Over the palm of a prosthetic hand goes a cover that hides drives and board and bears gripped objects; from the wrist axis at its lower edge, x runs to the little finger, y to the fingertips and z out of the palm. It surrounds a platform 46 mm across and 5 mm thick, and meets the back cover on a plane through y 37.4, z −4.6 that falls 10° toward the fingertips. It stops 9.4 mm behind the finger pivots at (−28.5, 81), (−9.5, 82), (9.5, 76) and (28.5, 60); a key must reach an M3 screw 10.5 mm behind each, on a block whose front lies at z 3.5. Past that edge, hoods on the back cover go over the knuckles. It is held by an M3 screw on a strut at (−2.5, 34, 16) and an M2 screw on a post at (11.5, 7.5, 18). The thumb's 17 mm root turns about an axis through (−19, 39, 4.7), parallel to that plane, and needs room from 23 mm below this point to 10 mm above; the closed thumb sweeps the edge up to 34 mm above it. The cover must also clear what turns and bears the thumb: on the platform, a bush boss 13 mm across at x −19, z 10.9 and a worm boss from x −27.7 to −9.1, up to z 4.2; a gearbox and a motor, each 10 mm across, that lie along x at y 9.5, z −1.2 and at y 22.2, z −5.8; and the upper bearing's mount, from x −25 to −10, which begins 10.6 mm above the axis's point and reaches 8 mm out from the axis. 150 a year.

A shape this free, 150 times a year, does not justify a mould, so the cover is printed in black PA12 powder and tumbled smooth.

The skin is 1.6 mm thick, with a 1.2 mm wall at the wrist and 1.3 mm walls at the knuckles and round the thumb. At the step between index and middle finger the hollow turns at x −17.7, 1.3 mm nearer the middle finger than the outside does. If both turned in line, the hollow's corner would come within 0.3 mm of the outside, too thin to print soundly. Two solid posts, 8.6 and 6.6 mm across, stand on the strut and on the platform's post. The screws clamp through 1 and 3.1 mm of nylon there, so they do not bend the skin, and a press on the palm goes straight into the metal. Their seats, at z 17 and 21.1, sink both heads at least 0.1 mm under the palm's surface. With seats 1.2 and 0.7 mm higher, the M3 button head would stand up to 1.1 mm out of the palm and the M2 cap head up to 0.6 mm, where they would wear the glove.

The thumb's recess is open to the side and continues in a scoop, where the closing thumb goes. The scoop's edge is rounded by 2 mm and the recess's by 1.3 mm, since a glove lies over them.

A bore of 46.5 mm centres the cover on the platform. At the parting plane a 0.2 mm seam keeps the two covers from pressing on each other. Four 3.4 mm holes, open at the cover's edge, let a key reach the finger screws.

The model, in CadQuery:

```python
"""Palm cover."""

import math
import cadquery as cq

FINGERS = {  # knuckle x, knuckle y, fan, digit size, degrees closed
    "index": (-28.5, 81, 2, 6, 8),
    "middle": (-9.5, 82, 0, 6, 7),
    "ring": (9.5, 76, -2, 5, 4),
    "little": (28.5, 60, 0, 2, 0),
}
THUMB_AT = (-19, 39, 4.7)
THUMB_LEAN = 10
MODULE = 0.6
ROTATION_TEETH = 24
SHIFT = 0.5
WORM_PITCH_D = 6.8
WORM_ROLL_D = WORM_PITCH_D + 2 * SHIFT * MODULE
ROTATION_CENTRES = (MODULE * ROTATION_TEETH + WORM_ROLL_D) / 2
HEAD_END = -9.7
BLOCK_FRONT = 3.5
BLOCK_SCREW_Y = -10.5
CARRIER_STEP = -23
ROTATION_WHEEL_Y = -28
LOWER_SEAT = -34.35
BUSH_BODY = 3
BUSH_BOSS_D = 13
WHEEL_ROOM_D = 17.8
MOUNT_FRONT = 8
WORM_SHIFT = 1
PLATFORM_D = 46
PLATFORM_T = 5
WORM_BOSS_R = 5.4
STRUT_FRONT = 16
PALM_ROWS = [(0, -30.5, 26.5, -25, 25, (2.8, 2.3), -2), (10, -31, 27, -25, 24.5, (3, 2.4), -2), (20, -32, 31.5, -24.5, 23, (3.1, 2.7), -2.5),
             (30, -34.5, 35, -24, 20.5, (3.4, 3.2), -3), (40, -37.5, 38, -23.5, 17, (4.2, 4), -4), (50, -39, 39.3, -23, 13.5, (5.2, 4.6), -4.5),
             (60, -39.5, 39.3, -22.5, 10.5, (6, 4.8), -5), (70, -39.5, 39.3, -22, 8, (6, 4.8), -5), (80, -39.5, 39.3, -21, 7, (6, 4.8), -5)]
COVER_WALL, END_WALL, COVER_EDGE, SEAM = 1.6, 1.3, -9.4, 0.2
PARTING = -9.4
POCKET_X = 10.6
POCKET_TOP = 10.4
POCKET_BLEND = 1.3
SCOOP, SCOOP_R, SCOOP_BLEND = [(-9.5, POCKET_TOP), (-18.8, 22.5), (-21.2, 34)], 12, 2  # it clears the thumb on its closing stop
COVER_SCREW_X, COVER_SCREW_Y, COVER_SCREW_Z, EDGE_SCREW, EDGE_POST_Z = -2.5, 34, 17, (11.5, 7.5, 21.1), 18  # the heads lie under the palm's surface
Y = cq.Vector(0, 1, 0)
Z = cq.Vector(0, 0, 1)


def polar(radius, degrees):
    return radius * math.cos(math.radians(degrees)), radius * math.sin(math.radians(degrees))


def position(location):
    return cq.Vector(*location.toTuple()[0])


KNUCKLES = [cq.Location((x, y, 0), (0, 0, 1), fan) for x, y, fan, _, _ in FINGERS.values()]
THUMB = cq.Location(THUMB_AT, (1, 0, 0), -THUMB_LEAN)
WORM_AT = position(THUMB * cq.Location((WORM_SHIFT, ROTATION_WHEEL_Y, -ROTATION_CENTRES)))


def slab(xs, ys, zs, at=cq.Location()):
    """A box between two values on each axis."""
    corner = cq.Vector(min(xs), min(ys), min(zs))
    return cq.Solid.makeBox(abs(xs[1] - xs[0]), abs(ys[1] - ys[0]), abs(zs[1] - zs[0]), corner).moved(at)


def bore(start, way, d, depth, at=cq.Location()):
    return cq.Solid.makeCylinder(d / 2, depth, cq.Vector(*start), way).moved(at)


def width(w):
    return -w / 2, w / 2


def section(y, x0, x1, z0, z1, fullness=2, mid=None):
    """A closed outline across y. Fullness 2 is an ellipse, 6 nearly square."""
    mid = (z0 + z1) / 2 if mid is None else mid
    front, back = fullness if isinstance(fullness, tuple) else (fullness, fullness)
    points = []
    for step in range(32):
        c, s = polar(1, step * 360 / 32 - 70)
        n, high = (front, z1 - mid) if s > 0 else (back, mid - z0)
        reach = (abs(c) ** n + abs(s) ** n) ** (-1 / n)
        points.append(cq.Vector((x0 + x1) / 2 + reach * c * (x1 - x0) / 2, y, mid + reach * s * high))
    return cq.Wire.assembleEdges([cq.Edge.makeSpline(points, periodic=True, parameters=list(range(33)))])


def skin(rows, wall=0):
    """A smooth body through rows; with wall, the room inside it."""
    return cq.Solid.makeLoft([section(y, x0 + wall, x1 - wall, z0 + wall, z1 - wall, *rest) for y, x0, x1, z0, z1, *rest in rows])


def knuckle_line(edge, inset=0, start=0.1):
    """All between the wrist and the stepped line that runs at edge from the knuckle pivots."""
    (_, index, *_), (_, middle, *_), (x, ring, *_), (_, little, *_) = FINGERS.values()
    return (
        cq.Workplane("XY")
        .polyline([(-50, start), (50, start), (50, little + edge - inset), (2 * x - inset - 0.6, little + edge - inset), (2 * x - inset - 0.6, ring + edge - inset),
                   (-inset - 0.6, ring + edge - inset), (-inset - 0.6, middle + edge - inset), (inset - 2 * x, middle + edge - inset),
                   (inset - 2 * x, index + edge - inset), (-50, index + edge - inset)])
        .close()
        .extrude(40, both=True)
    )


def thumb_pocket(grow=0):
    """The recess that the thumb's root swings in, with the scoop that the thumb closes into."""
    z = PARTING - 1
    points = [(-40, CARRIER_STEP), (POCKET_X, CARRIER_STEP), (POCKET_X, POCKET_TOP), *SCOOP, (-40, SCOOP[-1][1])]
    plan = cq.Face.makeFromWires(cq.Wire.makePolygon([cq.Vector(x, y, z) for x, y in points], close=True))
    plan = plan.fillet2D(1.5, cq.Workplane(obj=plan).vertices(">X").vals())
    plan = plan.fillet2D(SCOOP_R, cq.Workplane(obj=plan).vertices(cq.selectors.NearestToPointSelector((*SCOOP[1], z))).vals())
    outline = plan.outerWire()
    if grow:
        outline = outline.offset2D(grow, "arc")[0]
    return cq.Solid.extrudeLinear(outline, [], cq.Vector(0, 0, 50)).moved(THUMB)


def on_scoop(edge):
    x, y, z = position(THUMB.inverse * cq.Location(edge.positionAt(0.5))).toTuple()
    return SCOOP[-1][0] < x < SCOOP[0][0] and POCKET_TOP + 1 < y < SCOOP[-1][1] - 3 and z > PARTING + 1


def on_pocket(edge):
    x, y, z = position(THUMB.inverse * cq.Location(edge.positionAt(0.5))).toTuple()
    return x < POCKET_X + 1 and CARRIER_STEP - 1 < y < POCKET_TOP + 0.1 and z > PARTING + 1


BUSH_AT = position(THUMB * cq.Location((0, LOWER_SEAT - BUSH_BODY / 2, 0)))
WORM_BOSS_X = WORM_AT.x + HEAD_END

room = (
    knuckle_line(COVER_EDGE, END_WALL, END_WALL)
    .union(slab(width(100), (20, 90), (-40, BLOCK_FRONT + 0.3)))
    .intersect(cq.Workplane(obj=skin(PALM_ROWS, COVER_WALL)))
    .cut(thumb_pocket(END_WALL))
    .cut(bore((COVER_SCREW_X, COVER_SCREW_Y, STRUT_FRONT), Z, 8.6, 10))
    .cut(bore((*EDGE_SCREW[:2], EDGE_POST_Z), Z, 6.6, 10))
)

cover = (
    cq.Workplane(obj=skin(PALM_ROWS))
    .intersect(knuckle_line(COVER_EDGE))
    .cut(slab(width(200), width(200), (-60, PARTING + SEAM), THUMB))
    .cut(thumb_pocket())
)
cover = cover.edges("%BSPLINE").filter(on_scoop).fillet(SCOOP_BLEND)
cover = cover.edges("%BSPLINE").filter(on_pocket).fillet(POCKET_BLEND)
cover = (
    cover.cut(room)
    .cut(bore((0, -1, 0), Y, PLATFORM_D + 0.5, PLATFORM_T + 1.2))
    .cut(bore((BUSH_AT.x, -1, BUSH_AT.z), Y, BUSH_BOSS_D + 0.6, END_WALL + 1.1))  # clear of the platform's bosses
    .cut(slab((BUSH_AT.x - BUSH_BOSS_D / 2 - 0.3, 0), (-1, END_WALL + 0.1), (0, BUSH_AT.z)))
    .cut(slab((WORM_BOSS_X - 0.3, 0), (-1, END_WALL + 0.1), (0, WORM_AT.z + WORM_BOSS_R + 0.3)))
    .cut(bore((0, CARRIER_STEP - 2, 0), Y, WHEEL_ROOM_D, 3, THUMB))
    .cut(slab(width(WHEEL_ROOM_D + 1), (CARRIER_STEP - 2, CARRIER_STEP + 1), (-20, -1), THUMB))
    .cut(slab((0, POCKET_X + 3), (CARRIER_STEP - 2, CARRIER_STEP + 14), (-20, -4.5), THUMB))  # clear of the rotation drive
    .cut(slab((-6.6, POCKET_X - 1), (POCKET_TOP - 1, POCKET_TOP + 2), (-20, MOUNT_FRONT + 0.7), THUMB))  # clear of the upper mount
)
for knuckle in KNUCKLES:  # a key reaches each finger's screw
    cover = cover.cut(bore((0, BLOCK_SCREW_Y, 0), Z, 6.8, BLOCK_FRONT + 1.9, knuckle))
    cover = cover.cut(bore((0, BLOCK_SCREW_Y, 0), Z, 3.4, 20, knuckle))
for knuckle, side in ((KNUCKLES[0], -1), (KNUCKLES[3], 1)):  # the seam with the outer hoods leans as the cover lifts
    seam = knuckle * cq.Location((0, COVER_EDGE, BLOCK_FRONT), (1, 0, 0), -THUMB_LEAN)
    cover = cover.cut(slab((0, side * 15), (-0.5, 10), (-25, 0), seam))
cover = (
    cover.cut(bore((COVER_SCREW_X, COVER_SCREW_Y, STRUT_FRONT - 1), Z, 3.4, 10))
    .cut(bore((COVER_SCREW_X, COVER_SCREW_Y, COVER_SCREW_Z), Z, 6.2, 5))
    .cut(bore((*EDGE_SCREW[:2], EDGE_POST_Z - 1), Z, 2.4, 10))
    .cut(bore(EDGE_SCREW, Z, 4.3, 5))
)

result = cover
```
